Design the running belt for one side of a 57 kg robot that may carry 15 kg more. We need 80 a year.

Two equal wheels stand 500 mm apart, with axles 98 mm above the ground. Each has a 72 mm land radius and 21 round gaps, 11.5 mm across, centred on that radius. A groove 11 mm wide runs round the middle, down to 61 mm radius. Side flanges are 60.5 mm apart; the gaps stop 2 mm short of the one next to the hull. The outer flanges unscrew, and the rear axle shifts 5 mm either way, to fit and tighten the belt. Between the wheels the belt slides on flat plastic faces 67 mm above and below the axle line; these have a middle groove too, 11 mm wide at its narrowest, with its floor 62.5 mm from that line.

Peak drive torque is 36 N m. The pull is taken by a bought endless aramid belt, 55 x 1 mm, woven to the length you name, which your part encloses. Expect mud, gravel and turning on the spot.

Tooth count comes first. With 21 gaps a wheel and 500 mm between axles, 66 teeth give a pitch of 22.22 mm and put the aramid at 74.3 mm radius. That is near the middle of a 5 mm rubber body between 72 and 77 mm. As 66 divides by three, every third tooth backs a cleat: 22 in all.

The teeth are half-rounds of 5 mm radius, with 0.75 mm of play in the gaps, and their tips meet the sliding faces. Horns 10 mm wide reach in to 63 mm radius and guide the belt in the grooves. Width is 59 mm, but the teeth are only 55 mm long, to clear the closed ends of the gaps. Cleats stand 21 mm high to reach the ground, taper from 10 to 6 mm, and are bevelled at both ends to a 45 mm tip.

The aramid is to be woven 1466.7 mm long at mid-thickness, which is 66 pitches. It must come dipped first in epoxy and then in resorcinol-formaldehyde latex, as neither rubber nor that latex bonds well to bare aramid, and the teeth pull on it through that bond.

Natural rubber is compression-moulded round the aramid. Slit pegs in the mould hold it at every cleat, and leave small pockets in both edges.

The model, in CadQuery:

```python
"""Track. Lies flat, with its width along z. Slit pegs of the mould hold the cord on the pitch line at every cleat, and leave pockets in both edges."""

from math import degrees, pi
import cadquery as cq

WHEELBASE, AXLE_Z = 500, 98
SPROCKET_TEETH, TRACK_TEETH, TEETH_A_CLEAT, FIRST_CLEAT = 21, 66, 3, 45
TRACK_PITCH = 2 * WHEELBASE / (TRACK_TEETH - SPROCKET_TEETH)
PITCH_R = SPROCKET_TEETH * TRACK_PITCH / (2 * pi)
LAND_R, BACK_R, TOOTH_R, TRACK_WIDTH = 72, 77, 5, 59
CLEAT_HIGH, CLEAT_ROOT, CLEAT_TIP, CLEAT_TIP_WIDTH = AXLE_Z - BACK_R, 10, 6, 45
HORN_R = 63
HORN_WIDTH = 10
CORD_T, CORD_WIDTH, CORD_PEG = 1, 55, 4


def turn(angle):
    return cq.Location((0, 0, 0), (0, 0, 1), angle)


def track_place(s):
    """The place at s along the pitch line, from the top of the rear wheel forward; its origin lies on the line of the axles, and its y points outward."""
    bend = pi * PITCH_R
    half, s = divmod(s % (2 * (WHEELBASE + bend)), WHEELBASE + bend)
    along = cq.Location((min(s, WHEELBASE) - WHEELBASE / 2, 0, 0))
    return turn(180 * half) * along * turn(-degrees(max(s - WHEELBASE, 0) / PITCH_R))


def loop(r, width):
    return cq.Workplane("XY").workplane(offset=-width / 2).slot2D(WHEELBASE + 2 * r, 2 * r).extrude(width)


def copies(body, places):
    return cq.Workplane(obj=cq.Compound.makeCompound([body.val().moved(place) for place in places]))


def make_track_cord():
    """The endless band on the pitch line that carries the track's pull"""
    return loop(PITCH_R + CORD_T / 2, CORD_WIDTH).cut(loop(PITCH_R - CORD_T / 2, CORD_WIDTH))


cord = make_track_cord()
half, root, tip = TRACK_WIDTH / 2, BACK_R - 1, BACK_R + CLEAT_HIGH

cleat = (
    cq.Workplane("XY")
    .workplane(offset=-half)
    .polyline([(-CLEAT_ROOT / 2, root), (CLEAT_ROOT / 2, root), (CLEAT_TIP / 2, tip), (-CLEAT_TIP / 2, tip)])
    .close()
    .extrude(TRACK_WIDTH)
)
for side in (-1, 1):
    cleat = cleat.cut(
        cq.Workplane("YZ")
        .workplane(offset=-CLEAT_ROOT)
        .polyline([(BACK_R + 5, side * half), (tip, side * CLEAT_TIP_WIDTH / 2), (tip, side * half)])
        .close()
        .extrude(2 * CLEAT_ROOT)
    )

horn = (
    cq.Workplane("XY")
    .workplane(offset=-HORN_WIDTH / 2)
    .polyline([(-6, LAND_R + 1), (-4, HORN_R), (4, HORN_R), (6, LAND_R + 1)])
    .close()
    .extrude(HORN_WIDTH)
    .edges("|Z and <Y")
    .fillet(1.5)
)
tooth = (
    cq.Workplane("XY", origin=(0, LAND_R, 2 - half))
    .circle(TOOTH_R)
    .extrude(TRACK_WIDTH - 4)
    .cut(
        cq.Workplane("XY", origin=(0, LAND_R + 2, 0))
        .box(2 * TOOTH_R, TOOTH_R, TRACK_WIDTH, centered=(True, False, True))
    )
    .union(horn)
)

peg_end = CORD_WIDTH / 2 - 1
pegs = (
    cq.Workplane("XY")
    .pushPoints([(0, PITCH_R, side * (half + peg_end) / 2) for side in (-1, 1)])
    .box(CORD_PEG, 2 * (CORD_T + 0.2), half - peg_end)
)

places = [track_place(FIRST_CLEAT + k * TRACK_PITCH) for k in range(TRACK_TEETH)]
track = (
    loop(BACK_R, TRACK_WIDTH)
    .cut(loop(LAND_R, TRACK_WIDTH))
    .union(copies(tooth, places))
    .union(copies(cleat, places[::TEETH_A_CLEAT]))
    .cut(cord)
    .cut(copies(pegs, places[::TEETH_A_CLEAT]))
)

result = track
```
